When a cooling fan stops, a flap must fall over its outlet so that air can't run back; when it runs, the air must lift the flap easily. You design the leaf. The wire that carries it exists.

All in mm, from the hinge axis and the middle: the fan's bore is 57.6 across, centred 31.6 below the axis. The hinge lugs' inner faces are 64 apart. The wire is 0.8 thick. Its bottom bar lies 40.6 down and ends 20.3 either side; from there slanted bars rise to 30.9 out, 7 down. It steps sideways by 1.1, over a length of 2.4, at ten places: 4.6 and 17.1 from the middle of the bottom bar, and 8, 15 and 23.5 up each slanted bar.

The air is warm and dry. No glue, as it lets go with heat. 2,000 a year.

Weight decides whether the air can lift it, so the leaf is a plain film: black flame-retardant polycarbonate, 0.25 mm thick and 63.4 mm square. It weighs 63.4² x 0.25 x 0.0012 = 1.2 g. A pressure of 3 Pa over its 40 cm² balances that, before the wire is added.

The square covers the bore with about 3 mm to spare all round and clears each lug by 0.3 mm.

The wire's steps show how to hold it without glue: the wire is laced through the film, in front at one stretch and behind at the next. A step of 1.1 mm less the 0.8 mm wire leaves 0.3 mm, so a 0.25 mm film lies flat between the stretches. Ten eyes, 3.2 x 1 mm, lie along the wire at the steps, long enough for the 2.4 mm slope to pass. A laser cuts outline and eyes in one go, with no tool to pay for.

CAD program (FreeCAD, mm):

```python
"""Flap film."""

import math
import FreeCAD as App
import Part
from FreeCAD import Vector

SIDES = (-1, 1)
FILM, FILM_T, EYE_L, EYE_W = 63.4, 0.25, 3.2, 1
WIRE_D, WIRE_LEG, WIRE_KNEE, WIRE_FOOT, WIRE_DROP = 0.8, 30.9, 7, 20.3, 40.6
STITCHES = ((4.6, 17.1), (8, 15, 23.5))  # where the wire passes through the film: from the middle of its foot, and up its slanted leg
CRANK = WIRE_D + FILM_T + 0.05  # the wire is cranked at each stitch and the film stays flat

foot, leg = STITCHES
slant = math.atan2(WIRE_DROP - WIRE_KNEE, WIRE_LEG - WIRE_FOOT)

film = Part.makeBox(FILM, FILM_T, FILM, Vector(-FILM / 2, (CRANK - FILM_T) / 2, -FILM))

r = EYE_W / 2
s = EYE_L / 2 - r
outline = [
    Part.LineSegment(Vector(-s, 0, r), Vector(s, 0, r)),
    Part.Arc(Vector(s, 0, r), Vector(s + r, 0, 0), Vector(s, 0, -r)),
    Part.LineSegment(Vector(s, 0, -r), Vector(-s, 0, -r)),
    Part.Arc(Vector(-s, 0, -r), Vector(-s - r, 0, 0), Vector(-s, 0, r)),
]
eye = Part.Face(Part.Wire([curve.toShape() for curve in outline])).extrude(Vector(0, CRANK, 0))

eyes = [eye.translated(Vector(side * along, 0, -WIRE_DROP)) for side in SIDES for along in foot]

for side in SIDES:
    tilted = eye.rotated(Vector(0, 0, 0), Vector(0, -1, 0), side * math.degrees(slant))
    for along in leg:
        eyes.append(tilted.translated(Vector(
            side * (WIRE_FOOT + along * math.cos(slant)),
            0,
            -WIRE_DROP + along * math.sin(slant),
        )))

result = film.cut(eyes)
Part.show(result)
```
